Our mulching rotor needs an upper knife that cuts the clippings a second time before they fall. The main knife bar lies directly beneath, at right angles to it.

Datum: the rotor's axis, and the top of the main bar as z = 0. The carrier above has a flat face of 120 mm diameter, a 50 mm spigot that passes through, and two M12 threads 90 mm apart, in line with the main bar. The rotor turns clockwise seen from above, at 2,250 rpm. The main knives sweep an 800 mm circle. The second cut should cover at least a 500 mm circle. Beyond 70 mm radius there is 65 mm of free height.

The knife meets wet grass, sand and small stones, and should help keep the clippings airborne. 150 a year.

Sand wears an edge quickly, so this is wear steel of 450 HB, 5 mm thick: laser-cut, bent, then ground. The two arms are point-symmetric, which balances the knife, and sweep about 565 mm.

Each arm is 54 mm wide at its root and steps forward about halfway out. From there a 30° bevel, ground from above, puts the edge on the underside. Behind it an 80 mm long wing turns up 35° and lifts the clippings. This hard steel needs a wide bend, so the inside radius is 13 mm.

A 124 mm disc in the middle covers the carrier's face. It has a 50.3 mm hole for the spigot and two 13 mm holes for the bolts. An arm pulls with about 6.1 kN at speed. Across the bolt holes 238 mm² of steel remains, so the stress is about 26 MPa.

CAD program (build123d, mm):

```python
"""Cross knife. The upper knife chops the clippings again."""

import math
from build123d import *

SIDES = (-1, 1)
UP = (0, 0, 1)
CLEAR = {3: 3.4, 4: 4.5, 5: 5.5, 6: 6.6, 8: 9, 10: 11, 12: 13}
CROSS_T = 5
TIP_W = 76
CROSS_R = 280
KNIFE_BEVEL = 30
WING = 35
CARRIER_D = 120
CARRIER_SPIGOT = 50
KNIFE_PCD = 90


def sin(degrees):
    return math.sin(math.radians(degrees))


def cos(degrees):
    return math.cos(math.radians(degrees))


def tan(degrees):
    return math.tan(math.radians(degrees))


def ring_of(diameter, count, start=0):
    return [(diameter / 2 * cos(start + 360 * k / count), diameter / 2 * sin(start + 360 * k / count)) for k in range(count)]


def polygon(corners):
    """A face through the corners; (x, y, r) is a rounded one."""
    face = Face(Wire.make_polygon([c[:2] for c in corners]))
    for x, y, *radius in corners:
        if radius:
            face = face.fillet_2d(radius[0], [min(face.vertices(), key=lambda v: math.hypot(v.X - x, v.Y - y))])
    return face if face.normal_at().Z > 0 else -face


def beyond(plane, start, end, angle, thickness, radius=None):
    """Axis of a bend on the edge start to end of a sheet, and the plane of the flange, whose y leads away from it."""
    a, b = plane.from_local_coords(start), plane.from_local_coords(end)
    along = (b - a).normalized()
    radius = radius or thickness
    axis = Axis(a + plane.z_dir * (thickness + radius if angle > 0 else -radius), -along if angle > 0 else along)
    foot = a + along * (plane.origin - a).dot(along)
    return axis, Plane(Vector(Vertex(foot).rotate(axis, abs(angle))), -along, plane.z_dir.rotate(axis, abs(angle)))


def fold(plane, start, end, angle, thickness, radius=None):
    """Adds a bend to the sheet that lies on plane, left of the edge start to end; returns the flange's plane."""
    axis, flange = beyond(plane, start, end, angle, thickness, radius)
    a, b, up = plane.from_local_coords(start), plane.from_local_coords(end), plane.z_dir * thickness
    revolve(Face(Wire.make_polygon([a, b, b + up, a + up])), axis, abs(angle))
    return flange


def flange(plane, start, end, angle, thickness, length, corner=5, radius=None):
    """A bend with a plain flange on it."""
    leg = fold(plane, start, end, angle, thickness, radius)
    a, b = (leg.to_local_coords(plane.from_local_coords(p)).X for p in (start, end))
    extrude(leg * polygon([(a, 0), (b, 0), (b, length, corner), (a, length, corner)]), thickness, dir=leg.z_dir)
    return leg


def knife_middle():
    Circle(CARRIER_SPIGOT / 2 + 0.15, mode=Mode.SUBTRACT)
    with Locations(*ring_of(KNIFE_PCD, 2)):
        Circle(CLEAR[12] / 2, mode=Mode.SUBTRACT)


KNIFE_BEND = 13
CROSS_EDGES = [((side * TIP_W / 2, side * (CROSS_R - 140)), (side * TIP_W / 2, side * (CROSS_R + 5))) for side in SIDES]


def bevel(edge, thickness):
    """Grinds a cutting edge; the steel lies left of its direction."""
    start, end = (Vector(p) for p in edge)
    way = (end - start).normalized()
    wedge = polygon([(0, 0), (2 * thickness / tan(KNIFE_BEVEL), 2 * thickness), (0, 2 * thickness)])
    extrude(Plane(start, Vector(UP).cross(way), way) * wedge, (end - start).length, dir=way, mode=Mode.SUBTRACT)


def cross_knife_blank():
    back = 22 - TIP_W / 2
    arm = [(27, 30), (27, CROSS_R - 135), (TIP_W / 2, CROSS_R - 120), (TIP_W / 2, CROSS_R), (back, CROSS_R), (back, CROSS_R - 80), (-27, CROSS_R - 110, 20), (-27, 30)]
    with BuildPart() as knife:
        with BuildSketch():
            add(polygon([*arm, *((-x, -y, *r) for x, y, *r in arm)]))
            Circle(CARRIER_D / 2 + 2)
            knife_middle()
        extrude(amount=CROSS_T)
        for side in SIDES:
            flange(Plane.XY, (side * back, side * CROSS_R), (side * back, side * (CROSS_R - 80)), WING, CROSS_T, 24, corner=8, radius=KNIFE_BEND)
    return knife.part


blank = cross_knife_blank()
with BuildPart() as knife:
    add(blank)
    for edge in CROSS_EDGES:
        bevel(edge, CROSS_T)

result = knife.part
```
